Grippers are screwed to the foot of a gantry robot's vertical ram. Please design the plate they bolt to.

The interface is ISO 9409-1-160-11-M12: eleven M12 threads and one 12 mm pin hole, evenly spaced on a 160 mm circle, round a 100 mm H8 centring recess. Behind the plate, on the same axis, comes a square steel neck, 102 mm outside with a 6.35 mm wall and 36 mm long. It is welded to the ram.

Gripper and load weigh up to 300 kg, with their centre as much as 300 mm below the face. An emergency stop adds 7 m/s² sideways. The face must stand square to the ram's travel, because a tilt here grows with the gripper's length. Dry hall, 20 a year.

Squareness decides the order of work. Welding the neck pulls the plate, so only a plasma-cut blank is welded on. Face, recess and holes are then milled in one set-up, once the foot is welded to the ram and the seats of the ram's guide rails are ground. The ram is lined up by those seats, since they set its travel.

The plate is S235, 220 mm square and 18 mm thick once faced. That gives the M12 threads one and a half diameters, and 30 mm from hole centre to edge.

Sideways, 300 kg at 7 m/s² is 2.1 kN, and at 300 mm that makes 0.63 kN·m. Over the 160 mm circle it is about 4 kN at one side, or 5.4 kN with half the weight, acting 29 mm outside the neck. Spread over 160 mm of plate, this gives about 18 MPa.

The recess is 8 mm deep and leaves 10 mm of steel. Its edge lies just inside the neck's outer face, so the plate keeps its full 18 mm where it overhangs. A 60 mm bore runs through the middle.

The part in CadQuery (millimetres):

```python
"""Tool plate. The tool bears on z = 0."""

import math
import cadquery as cq

LEAD_IN = 0.5  # chamfer at shaft ends and bores
EDGE_BREAK = 0.4  # chamfer on the cut edges that a hand meets


def circle_of(count, diameter, start=45):
    turns = [math.radians(start + i * 360 / count) for i in range(count)]
    return [(diameter / 2 * math.cos(t), diameter / 2 * math.sin(t)) for t in turns]


NECK_BORE = 60
TOOL_W, TOOL_T = 220, 18  # faced after welding
TOOL_PILOT, TOOL_PILOT_L, TOOL_PIN_D = 100, 8, 12  # tool flange ISO 9409-1-160-11-M12: centring recess H8, one pin hole H7
TOOL_PIN, *TOOL_SCREWS = circle_of(12, 160, 0)


plate = (
    cq.Workplane("XY")
    .rect(TOOL_W, TOOL_W)
    .extrude(TOOL_T)
    .edges("|Z")
    .fillet(10)
    .faces("<Z or >Z")
    .edges()
    .chamfer(EDGE_BREAK)
)
plate = plate.cut(cq.Workplane("XY").circle(TOOL_PILOT / 2).extrude(TOOL_PILOT_L))
plate = plate.faces("<Z").edges(cq.selectors.RadiusNthSelector(-1)).chamfer(LEAD_IN)
plate = (
    plate.faces("<Z")
    .workplane(offset=-TOOL_PILOT_L, origin=(0, 0, 0))
    .cskHole(NECK_BORE, NECK_BORE + 2 * LEAD_IN, 90)
)
plate = (
    plate.faces("<Z")
    .workplane(origin=(0, 0, 0))
    .pushPoints(TOOL_SCREWS)
    .cskHole(12, 12 + 2 * LEAD_IN, 90)
)
plate = (
    plate.faces("<Z")
    .workplane(origin=(0, 0, 0))
    .pushPoints([TOOL_PIN])
    .cskHole(TOOL_PIN_D, TOOL_PIN_D + 2 * LEAD_IN, 90)
)

result = plate
```
